A robot carries a wafer gripper, 337 mm long and 112 wide, on a round neck of 36 mm diameter. Design the piece between them. The gripper is aligned on the bench, so it has to come off and go back in the same place without the neck joint being touched, with its screws reached from the robot's side. There the wrist and a clamp on it take up 57 mm of radius round the axis, and on one side a lug with hoses reaches beyond 91 mm; the gripper can be turned away from it.

Datum: the neck's axis, with "along" meaning the gripper's length.

- Neck end: four M6 threads at 11.5 mm radius, the first 60° from the cross direction, then every 90°. Two 4 mm dowels at 12.5 mm radius, at 105° and 285°. They stand out 6 mm. All these angles run anticlockwise, seen from the gripper.
- Gripper: M6 threads 72 mm along and 22 across, each way. Two 6 mm dowels on the centre line, 72 along each way, standing out 6 mm. On the same face 26 push-in hose fittings stand in a row, 46 mm to one side of the centre line. Their mouths reach in to 32 mm from it, and the hoses cross the plate.

The wrist can put 96 N m across the joint. 800 a year.

Two sets of screws that face opposite ways ask for a plain bar. I saw it from drawn 6061 flat, 60 x 164 x 12 mm, drill it from both sides and mill the two slots; the drawn faces need no milling. At 60 mm wide it passes the hose fittings by 2 mm.

The neck's screws have their heads sunk 7 mm into the gripper's side, so they are hidden while the gripper is on. The gripper's four screws are sunk 6 mm from the robot's side. They lie 75 mm from the axis, well outside the wrist, so a long key reaches them once the hoses are pulled out of their fittings.

For each pair of dowels the plate has one round hole and one slot, 2 mm longer than wide, that points at the hole. The pair fixes place and angle, yet its spacing need not agree to hundredths.

In bending, 96 N m puts 96 / 0.144 = 667 N on each end. At the neck's edge that gives 667 × 54 / (60 × 12² / 6) = 25 MPa, which is low for this alloy. The plate is left bare.

The part in CadQuery (millimetres):

```python
"""Adapter plate.

The finished plate stands on the neck's end at z = 0, centred on the neck's axis: x across, y along the gripper, z toward the gripper.
"""

import math
import cadquery as cq

DOWEL_FLOAT = 1  # each way along its slot, for the second dowel of a pair
CLEARANCE = {6: 6.6}
COUNTERBORE = {6: 11}


def polar(radius, angle):
    return radius * math.cos(math.radians(angle)), radius * math.sin(math.radians(angle))


FRAME_TOP = 60
CARRIER_TOP, CARRIER_SIZE = 48, (60, 164)  # the plate's face on the neck, and its size across and along; the gripper is screwed to its ends from the robot's side
NECK_TURN = 60  # angle of the first neck screw from the cross direction
NECK_BOLTS = [polar(11.5, NECK_TURN + 90 * k) for k in range(4)]
ADAPTER_DOWELS = [polar(side * 12.5, NECK_TURN + 45) for side in (1, -1)]
FRAME_BOLT_ZS = (-72, 72)
FRAME_BOLTS = [(u, v) for u in (-22, 22) for v in FRAME_BOLT_ZS]
FRAME_DOWELS = [(0, v) for v in FRAME_BOLT_ZS]
CARRIER_T = FRAME_TOP - CARRIER_TOP

plate = cq.Workplane("XY").box(*CARRIER_SIZE, CARRIER_T, centered=(True, True, False))

# Neck screws, with their heads sunk from the gripper's side
plate = (
    plate.faces(">Z").workplane(origin=(0, 0, CARRIER_T))
    .pushPoints(NECK_BOLTS)
    .cboreHole(CLEARANCE[6], COUNTERBORE[6], 7)
)

# Frame screws, with their heads sunk from the robot's side
plate = (
    plate.faces("<Z").workplane(origin=(0, 0, 0))
    .pushPoints(FRAME_BOLTS)
    .cboreHole(CLEARANCE[6], COUNTERBORE[6], 6)
)

# Each pair of dowels has a hole for the first, and a slot that points at it for the second
for (first, second), d, angle in ((ADAPTER_DOWELS, 4, NECK_TURN + 45), (FRAME_DOWELS, 6, 90)):
    plate = (
        plate.faces(">Z").workplane(origin=(0, 0, CARRIER_T))
        .pushPoints([first])
        .hole(d)
        .faces(">Z").workplane(origin=(0, 0, CARRIER_T))
        .pushPoints([second])
        .slot2D(2 * DOWEL_FLOAT + d, d, angle)
        .cutThruAll()
    )

result = plate
```
